- Side wall of a mortar trough and its rising belt conveyor; 600 a year.
- Datum: front of the mast guide box, top of the bottom rail's flat leg; (forward, up) in mm.
- The frame's front cross angle fills 217 to 247 forward, up to 30 high.
- Head roller axle, 20 mm: nominally at (412, 230). It goes in from the front and adjusts along a 35 degree rise. Its tension screw bears on a lug on the outer face, 0.8 kN.
- M8 pivot bolt of the trip rod: (301, 258).
- Linkage pins with 13 mm heads are fitted through the wall at (301, 218) and (239, 67).
- M6 screws of the belt's side seal: (37, 45), (184, 148), (332, 252).
- M4 cable clamp: (182, 104).
- A scraper swings above the axle, from 428 forward.
- The machine's nose ends at 450.

Roller, seal and linkage must line up with each other, so one laser-cut plate holds all their positions. It is flat 3 mm S235. The 0.8 kN of belt tension runs along the plate, but the lug sets it off to one side, so the bending at the lug is to be tested.

The axle's slot is 20.3 mm wide, follows the belt's 35 degrees and opens at the nose's upper edge. The roller slides in complete, and the slot leaves 10 mm behind its nominal place.

The lower edge climbs to 30 mm and sits on the cross angle. The top edge rises to 274 mm around the pivot bolt, then drops again ahead of 418 mm to give the scraper room to swing.

Two 15 mm holes let the linkage pins and their key through from inside the trough. The seal screws have 6.6 mm clearance holes, and the cable clamp's hole is tapped. Long edges are broken by hand, then the plate is welded in and painted.

CAD program (build123d, mm):

```python
"""Cheek. X runs forward and Y up; the brief's datum lies at (553, 218)."""

import math
from build123d import *

def polar(start, length, angle, aside=0.0):
    """The point that lies length along the angle from start, and aside to the left of that line."""
    c, s = math.cos(math.radians(angle)), math.sin(math.radians(angle))
    return (start[0] + length * c - aside * s, start[1] + length * s + aside * c)


def heading(a, b):
    return math.degrees(math.atan2(b[1] - a[1], b[0] - a[0]))


CLEAR = {4: 4.5, 6: 6.6, 8: 9, 10: 11, 12: 13.5, 16: 17.5}
BOLT_PIVOT = 8.2  # a close hole for an M8 bolt that serves as an axle
MAST_Y = 460
TOP = 443
NOSE_Y = 1003
LUG_Y, LUG_TOP = (824, 884), 492
PANEL_T = 2
EDGE_BREAK = 0.3  # on the cut edges of sheets and tubes that a hand meets
FRAME_Z = 215
FRAME_Y = (PANEL_T, 800)
ANGLE = 30
ANGLE_T = 3
GUIDE_HALF = 93
BLOCK_204 = dict(x=343, h=33.3, foot=(127, 38, 14), bolts=95, slot=(18, 13), body=26, r=32, race=(47, 17), bore=20, ring=(-18.3, 12.7), rim=29, grub=-15)  # UCP204
TAIL, HEAD = (586, FRAME_Z - BLOCK_204["h"]), (965, 448)
SLOPE = heading(TAIL, HEAD)
ROLLER_D = 76
AXLE_D = 20
BELT_T = 4
CHEEK_T = 3
CHEEK_Y = MAST_Y + GUIDE_HALF
SKIRT_H = 32
STRIP_W = 20
SKIRT_ALONG = (50, 230, 410)
SKIRT_LINE, STRIP_LINE = ROLLER_D / 2 + BELT_T, SKIRT_H - STRIP_W / 2
SKIRT_SCREWS = [polar(TAIL, along, SLOPE, SKIRT_LINE + STRIP_LINE) for along in SKIRT_ALONG]
PIVOT = (1030, 285)
CRANK_R = 40
TRIP = (854, 476)
CRANK_PIN, SPRING_PIN = (TRIP[0], TRIP[1] - CRANK_R), (792, PIVOT[1])
BOX_AT = (210, 334)
LEAD_CLIP_REACH = 12
LEAD_CLIP = (735, BOX_AT[1] - LEAD_CLIP_REACH)


def holes(d, spots):
    with Locations(*spots):
        Circle(d / 2, mode=Mode.SUBTRACT)


def outline(points):
    """A face through the corners; a third number rounds its corner."""
    flat = [p[:2] for p in points]
    clockwise = sum(a[0] * b[1] - b[0] * a[1] for a, b in zip(flat, flat[1:] + flat[:1])) < 0
    with BuildSketch(mode=Mode.PRIVATE) as face:
        Polygon(*(flat[::-1] if clockwise else flat), align=None)
        for p in points:
            if len(p) > 2:
                fillet(face.vertices().sort_by_distance((p[0], p[1], 0))[0], p[2])
    return face.sketch


def break_edges(thickness, size):
    """Chamfers a sheet or wall on both sides, along its outline and windows but not in its bend reliefs; a size of 0 leaves it as cut."""
    normals = {}
    for face in faces():
        for edge in face.edges():
            normals.setdefault(edge, []).append(face.normal_at(edge @ 0.5))
    square = [edge for edge, sides in normals.items() if sides[0].get_angle(sides[-1]) > 80]
    if size:
        chamfer([edge for edge in square if not edge.is_closed and edge.length > 3.5 * thickness], size)


bevel = EDGE_BREAK

low = FRAME_Z + ANGLE_T
with BuildPart() as cheek:
    with BuildSketch():
        add(outline([(CHEEK_Y, low), (680, low), (FRAME_Y[1] - 40, low + ANGLE), (FRAME_Y[1], low + ANGLE), (NOSE_Y - 3, 395, 10), (NOSE_Y - 3, HEAD[1] + 20),
                     (HEAD[0] + 6, HEAD[1] + 10), (HEAD[0] + 6, LUG_TOP, 2), (LUG_Y[0] + 10, LUG_TOP, 12), (LUG_Y[0] + 10, TOP, 5), (CHEEK_Y, TOP)]))
        with Locations(polar(HEAD, 30, SLOPE)):
            SlotCenterToCenter(80, AXLE_D + 0.3, rotation=SLOPE, mode=Mode.SUBTRACT)  # take-up slot
        holes(BOLT_PIVOT, [TRIP])
        holes(4, [LEAD_CLIP])
        holes(15, [CRANK_PIN, SPRING_PIN])  # the pins and their key pass here
        holes(CLEAR[6], SKIRT_SCREWS)
    extrude(amount=CHEEK_T)
    break_edges(CHEEK_T, bevel)

result = cheek.part
```
